- A gas spring helps to raise the camera arm of a sewer crawler. This part keeps the spring's eye at its distance from the arm, so that the spring pushes straight.
- It sits on a 5.96 mm stainless pin that stands out from the arm.
- Measured from the arm's face: the eye, 6 mm thick and 12 mm wide, is centred at 11 mm, and the pin's head begins at 14.2 mm.
- The eye must turn freely as the arm swings through 87 degrees.
- The pin carries the spring's 50 N; only slight side forces reach this part.
- Wet, gritty surroundings; 300 a year.

Between arm and pin head there are 14.2 mm, of which the eye takes 6. A length of 7.8 mm leaves 0.4 mm of play in all, so the eye turns freely when clean. Grains up to that size can still get in and wedge, so the joint must be rinsed after each run.

The load is slight, so a plain ring is enough. It is turned from 6061-T6 bar, parted off and faced in soft jaws, then anodised against the wet.

The 6 mm bore slides over the pin. An outside diameter of 11 mm gives the eye a face 2 mm wide to lean on, inside the chamfer, and stays within its 12 mm width. Both outer edges have 0.5 mm chamfers, so it can go in either way round.

The part in CadQuery (millimetres):

```python
"""Spring spacer. z is counted from the crawler's centre plane: the arm's face lies at z = 44, and the ring's end toward the eye at z = 36.2."""

import cadquery as cq

ARM_Y = 44
SPRING_SPACER = [(3, 36.2), (5.5, 36.2), (5.5, ARM_Y), (3, ARM_Y)]

result = (
    cq.Workplane("XZ")
    .polyline(SPRING_SPACER)
    .close()
    .revolve(360, (0, 0, 0), (0, 1, 0))
    .edges(cq.selectors.RadiusNthSelector(1))
    .chamfer(0.5)
)
```
